Operators steer an X-ray tube head from a console whose rear housing is this part: it stands on four M5 spacers at x ±95, y -20 and 90 from the console's centre, and its front rim carries a flat 3 mm face panel, 250 mm wide at the top, reaching from y 118 to -89 and widening below y -20 to corners at (±143, -53), which an arc through (0, -89) joins; all its corners are rounded by 9 mm. Inside, a 1.6 mm key board sits 36 mm in front of the spacers' ends, held by 2.9 mm tapping screws at (±84, 78), (±88, 36), (±92, -6), (±62, -50), (0, -36) and (0, 20), and its plug needs a 24 mm opening behind it at (0, 40). The panel's back lies 50 mm in front of the spacers; thumbs press the keys with up to 50 N, gloves and disinfectant are daily, and we need 600 a year.

Ten screw posts, a shaped outline and a visible surface favour moulding at 600 a year; folding would need many separate posts, and milling would cut away most of a solid block. PC-ABS V0 is tough and flame-retardant.

Everything opens front to back: the plug hole, four 5.5 mm spacer holes and all posts. The mould therefore needs no slides. The walls are 3 mm with 1.5 degrees of draft, and the rear edge is rounded by 4.5 mm.

The posts rise to 36 mm and stand close to the keys, so a thumb's push goes straight to the back. Solid posts would leave sink marks, so each is cored from behind by a tapered hole 25 mm deep. That leaves walls of about 2 mm and 2 mm of plastic below the screw hole, which is 2.3 mm wide and 9 mm deep. The posts taper from 11 to 6.4 mm so that they release.

CAD program (CadQuery, mm):

```python
"""Console shell."""

import cadquery as cq

SIDES = (-1, 1)

CLEARANCE = {2.9: 3.4, 3: 3.4, 4: 4.5, 4.2: 4.5, 5: 5.5, 6: 6.6, 8: 9, 10: 11, 12: 13.5}
MOULD_DRAFT = 1.5
SPACER_POINTS = [(x, y) for x in (-95, 95) for y in (-20, 90)]
CONSOLE_D = 50
CONSOLE_T = 3
CONSOLE_W, CONSOLE_TOP, CONSOLE_WAIST, CONSOLE_HIP, CONSOLE_CHIN = 250, 118, -20, (143, -53), -89
KEY_BOARD_Z = 36
KEY_BOARD_POSTS = [(s * x, y) for x, y in ((84, 78), (88, 36), (92, -6), (62, -50)) for s in SIDES] + [(0, -36), (0, 20)]
KEY_BOARD_PLUGS = {"bus": (0, 40), "release keys": (20, 30), "display": (40, 60)}


def spin(points, corner, radius):
    """Revolves the corners (r, z) about Z, with one corner rounded."""
    profile = (
        cq.Sketch()
        .polygon(points + points[:1])
        .vertices(cq.selectors.NearestToPointSelector((*corner, 0)))
        .fillet(radius)
    )
    return cq.Workplane("XZ").placeSketch(profile).revolve(360, (0, 0, 0), (0, 1, 0))


def console_outline(inset=0):
    w, (x, y) = CONSOLE_W / 2, CONSOLE_HIP
    wire = (
        cq.Workplane("XY", origin=(0, 0, CONSOLE_D))
        .moveTo(-x, y)
        .threePointArc((0, CONSOLE_CHIN), (x, y))
        .lineTo(w, CONSOLE_WAIST)
        .lineTo(w, CONSOLE_TOP)
        .lineTo(-w, CONSOLE_TOP)
        .lineTo(-w, CONSOLE_WAIST)
        .close()
        .val()
    )
    wire = wire.fillet2D(9, wire.Vertices())
    return wire.offset2D(-inset)[0] if inset else wire


def console_body(inset):
    """The outline extruded downward, narrowing by the mould's draft, with its lower edge rounded."""
    return (
        cq.Workplane("XY", origin=(0, 0, CONSOLE_D))
        .add(console_outline(inset))
        .toPending()
        .extrude(-(CONSOLE_D - inset), taper=MOULD_DRAFT)
        .faces("<Z")
        .edges()
        .fillet(CONSOLE_T + 1.5 - inset)
    )


def make_console_shell():
    shell = console_body(0).cut(console_body(CONSOLE_T))

    post = spin(
        [
            (0, 2),
            (7.2, 2),
            (7.2, CONSOLE_T),
            (5.5, CONSOLE_T),
            (3.2, KEY_BOARD_Z),
            (1.15, KEY_BOARD_Z),
            (1.15, KEY_BOARD_Z - 9),
            (0, KEY_BOARD_Z - 9),
        ],
        (5.5, CONSOLE_T),
        1.5,
    )
    core = spin(
        [(0, 0), (3.8, 0), (2, KEY_BOARD_Z - 11), (0, KEY_BOARD_Z - 11)],
        (2, KEY_BOARD_Z - 11),
        1,
    )
    for x, y in KEY_BOARD_POSTS:
        shell = shell.union(post.translate((x, y, 0))).cut(core.translate((x, y, 0)))

    spacer_holes = cq.Workplane("XY").pushPoints(SPACER_POINTS).circle(CLEARANCE[5] / 2).extrude(CONSOLE_T)
    bus_hole = cq.Workplane("XY").pushPoints([KEY_BOARD_PLUGS["bus"]]).circle(24 / 2).extrude(CONSOLE_T)
    return shell.cut(spacer_holes).cut(bus_hole)


result = make_console_shell()
```
